Inside a robot's arm a sleeved cable bundle winds one loose turn, about 88 mm across, round a joint's axis, and opens and closes as the joint swings by up to 200° each way. We need a hood that keeps the moving loop off the cast cover and the motors, 200 a year. It stands on a flat gear plate with M4 threads 56 mm either side of the axis and 43 mm along; two motors begin 63.7 mm along, from 8.5 mm either side outward, and the bundle comes in low between them; the cover's roof is 57.5 mm above the plate, and rises near the axis in a dome about 117 mm wide to 74.5 mm, whose middle lies 10 mm from the axis towards the motors.

The cables will rub on this piece at every stroke, so it should be slippery and have no edges inside. HDPE is slippery and can be formed, though it sags when hot and shrinks by 2 to 3%, so the tool is made that much larger. 200 a year suit vacuum forming over a simple tool.

The inside is a round bell, 122 mm wide at the plate and 65.5 mm high, so the 88 mm loop has room to grow. Its side leans by 3.6° to come off the tool, and the crown slopes to follow the cover's dome, with about 7 mm left above it at the axis, but only 1.1 mm over its shoulder on the side away from the motors. The wall is drawn 1.5 mm thick throughout. A sheet clamped in a ring 170 mm wide, outside the ears, is stretched to 1.8 times its area, so it starts at 2.5 mm and ends at 1.4 mm on average. It must be blown up before the tool rises into it, so that the crown thins too and stays under 2 mm; at 2.6 mm it would touch the cover.

A narrow flange, 128 mm across, lies on the plate and passes the motors by 3.6 mm. Two ears on it take the M4 screws. Towards the motors a gate 36 mm wide and 26 mm high lets the bundle in. Rim, gate and holes are milled after forming. The moving bundle comes in and rubs at the gate, where square edges would chafe it, so these have a radius of 0.5 mm on both faces. In a wall of 1.4 mm that leaves 0.4 mm flat between them. The gate's upper corners are rounded to 5.5 mm, and the flange stops 4 mm short of it on either side, so that the rounding cutter can follow both edges all the way down to the plate.

The model, in CadQuery:

```python
"""Coil hood. z runs along the joint's axis; the gear plate's face is at z = 43, and the motors lie toward +y."""

import math
import cadquery as cq

CLEAR = {2: 2.4, 2.5: 2.9, 3: 3.4, 4: 4.5, 5: 5.5, 6: 6.6, 10: 11, 12: 13.5}
PLATE_Z = 43
HOOD = [(0, 108.5), (30, 108.5, 40), (58, 91, 12), (61, PLATE_Z)]  # inside of the hood in which the harness coils, from crown to rim
HOOD_WALL, HOOD_RIM_R, HOOD_EAR_R, HOOD_SCREW, HOOD_GATE = 1.5, 64, 7, (56, 43), (36, 26)
GATE_EDGE, GATE_SIDE = 0.5, 4  # radius of the gate's edges, over which the harness rubs, and how far the flange stops short of them


def both_sides(*spots):
    return [(side * x, y) for x, y in spots for side in (1, -1)]


HOOD_SCREWS = both_sides(HOOD_SCREW)


def hood_body(wall=0.0):
    """The room in the hood, grown by so much wall."""
    # Directions in which the crown, the slope and the side face outward
    normals = [math.atan2(b[0] - a[0], a[1] - b[1]) for a, b in zip(HOOD, HOOD[1:])]
    side = cq.Workplane("XZ").moveTo(0, PLATE_Z).lineTo(0, HOOD[0][1] + wall)
    for (x, z, r), before, after in zip(HOOD[1:-1], normals, normals[1:]):
        middle = (before + after) / 2
        reach = r / math.cos((before - after) / 2)
        cx, cz = x - reach * math.cos(middle), z - reach * math.sin(middle)
        start, mid, end = [
            (cx + (r + wall) * math.cos(a), cz + (r + wall) * math.sin(a))
            for a in (before, middle, after)
        ]
        side = side.lineTo(*start).threePointArc(mid, end)
    return (
        side.lineTo(HOOD[-1][0] + wall / math.cos(normals[-1]), PLATE_Z)
        .close()
        .revolve(360, (0, 0, 0), (0, 1, 0))
    )


def hood_flange():
    plate = cq.Workplane("XY", origin=(0, 0, PLATE_Z))
    ear = plate.center(*HOOD_SCREW).circle(HOOD_EAR_R).extrude(HOOD_WALL)
    notch = plate.center(0, HOOD_RIM_R).rect(HOOD_GATE[0] + 2 * GATE_SIDE, 30).extrude(HOOD_WALL)
    return (
        plate.circle(HOOD_RIM_R)
        .extrude(HOOD_WALL)
        .union(ear)
        .union(ear.mirror("YZ"))
        .edges("|Z")
        .filter(lambda e: abs(math.hypot(e.Center().x, e.Center().y) - HOOD_RIM_R) < 0.01 and e.Center().y > 1)
        .fillet(5.5)
        .cut(notch)
    )


def hood_gate():
    """Seen along y; its lower half lies under the plate's face and cuts nothing."""
    return (
        cq.Workplane("XZ", origin=(0, HOOD_RIM_R + 1, PLATE_Z))
        .rect(HOOD_GATE[0], 2 * HOOD_GATE[1])
        .extrude(HOOD_RIM_R + 1)
        .edges("|Y")
        .fillet(5.5)
    )


def is_gate_edge(edge):
    middle = edge.positionAt(0.5)
    return edge.Length() > 2 * HOOD_WALL and abs(middle.x) < HOOD_GATE[0] / 2 + 0.01 and middle.y > 1


hood = hood_body(HOOD_WALL).union(hood_flange()).cut(hood_body()).cut(hood_gate())

# The gate's edges on both faces; the short ones run across the wall
hood = hood.edges().filter(is_gate_edge).fillet(GATE_EDGE)

screw_holes = (
    cq.Workplane("XY", origin=(0, 0, PLATE_Z))
    .pushPoints(HOOD_SCREWS)
    .circle(CLEAR[4] / 2)
    .extrude(HOOD_WALL)
)

result = hood.cut(screw_holes)
```
